On a floor robot's deck a spinning laser sensor, 60 mm across, rises through a round opening, and a fixed cap stands over it on three feet. This part is the foot between cap and deck. From the sensor's axis and the deck's top face: the deck has a recess 2.2 mm deep, of 50.2 mm radius in front, with straight sides 100.4 mm apart running back from there, cut off behind by an arc of 147.6 mm radius, which is centred 111 mm in front of the axis and passes 36.6 mm behind it. The cap's feet, 3.9 mm radially by 6.9 mm at their ends, stand at 34.4 mm radius at 30, 150 and 270 degrees (90 is forward), 2.2 mm above the deck; each takes a 2.2 mm screw in its middle, from below through a 2.4 mm hole in the deck. The beam needs a clear view from 3.6 mm up. A hinged lid closes round the part with a notch of 41.5 mm radius. A hand may lean on the cap with 100 N. Yearly need: 50,000.

The load comes down through three small feet, and the deck's recess can spread it, so the part is a plate with a low collar, moulded in ABS.

The plate is 2.2 mm thick and fills the recess flush, with 0.2 mm of gap round it. The collar rises 2.2 mm to the feet and stays 1.4 mm under the beam's view. Its side slopes from 40.9 mm radius at the deck to 37.7 mm at the top: the lid's notch clears it by 0.6 mm, and the feet still stand fully on it in front.

The bore is 63.4 mm, which leaves the spinning sensor 1.7 mm all round. Three 2.4 mm holes under the feet let screws from below clamp deck, base and cap together, so no screw shows. A flat 0.4 mm deep on the plate's front edge sinks the gate mark, where the lid hides it.

The model, in FreeCAD:

```python
"""Turret base. The origin lies on the sensor's axis, 78 mm under the deck's top face; +y is forward."""

from math import cos, radians, sin, tan

import FreeCAD as App
import Part
from FreeCAD import Vector

DRAFT = 0.6
SKIN = 2.2
GATE_FLAT = 0.4  # a flat on a round edge sinks the vestige of a gate
SMALL_CLEAR = 2.4
DECK_Z = 78
DECK_UNDER = DECK_Z - SKIN
LID_R = 149
NOTCH_R = 41.5
TURRET_Y = -111
TURRET_R = 38.5
TURRET_PLATE = 50
POST_R, POST_ANGLES, COLLAR_Z = 34.4, (30, 150, 270), 80.2
TURRET_POSTS = [(POST_R * cos(radians(a)), POST_R * sin(radians(a))) for a in POST_ANGLES]


def prism(points, direction):
    return Part.Face(Part.makePolygon(points + points[:1])).extrude(direction)


def posts(points, d, z0, z1, angle=DRAFT):
    """Round pins of diameter d at z0."""
    h = abs(z1 - z0)
    axis = Vector(0, 0, 1 if z1 > z0 else -1)
    return [Part.makeCone(d / 2, d / 2 - lean(h, angle), h, Vector(x, y, z0), axis) for x, y in points]


def lean(length, angle=DRAFT):
    return length * tan(radians(angle))


# The foot plate: round in front, cut off by an arc behind.
plate_top = TURRET_PLATE - lean(SKIN, 1)
front = Part.makeCone(TURRET_PLATE, plate_top, SKIN, Vector(0, 0, DECK_UNDER), Vector(0, 0, 1), 180)
rear = prism([
    Vector(-TURRET_PLATE, 0, DECK_UNDER),
    Vector(TURRET_PLATE, 0, DECK_UNDER),
    Vector(plate_top, 0, DECK_Z),
    Vector(-plate_top, 0, DECK_Z),
], Vector(0, -80, 0))
collar = Part.makeCone(NOTCH_R - 0.6, TURRET_R - 0.8, COLLAR_Z - DECK_Z, Vector(0, 0, DECK_Z))
base = front.multiFuse([rear, collar]).removeSplitter()

# The arc behind trims the plate and the collar together.
base = base.common(posts([(0, -TURRET_Y)], 2 * (LID_R - 1.6), DECK_UNDER, COLLAR_Z, 1)[0])

base = base.cut(posts([(0, 0)], 63.4, COLLAR_Z, DECK_UNDER))
base = base.cut(posts(TURRET_POSTS, SMALL_CLEAR, DECK_UNDER, COLLAR_Z))

flat_y = TURRET_PLATE - GATE_FLAT
base = base.common(prism([
    Vector(-100, -100, DECK_UNDER),
    Vector(-100, flat_y, DECK_UNDER),
    Vector(-100, flat_y - lean(COLLAR_Z - DECK_UNDER, 1), COLLAR_Z),
    Vector(-100, -100, COLLAR_Z),
], Vector(200, 0, 0)))

result = base.removeSplitter()
Part.show(result)
```
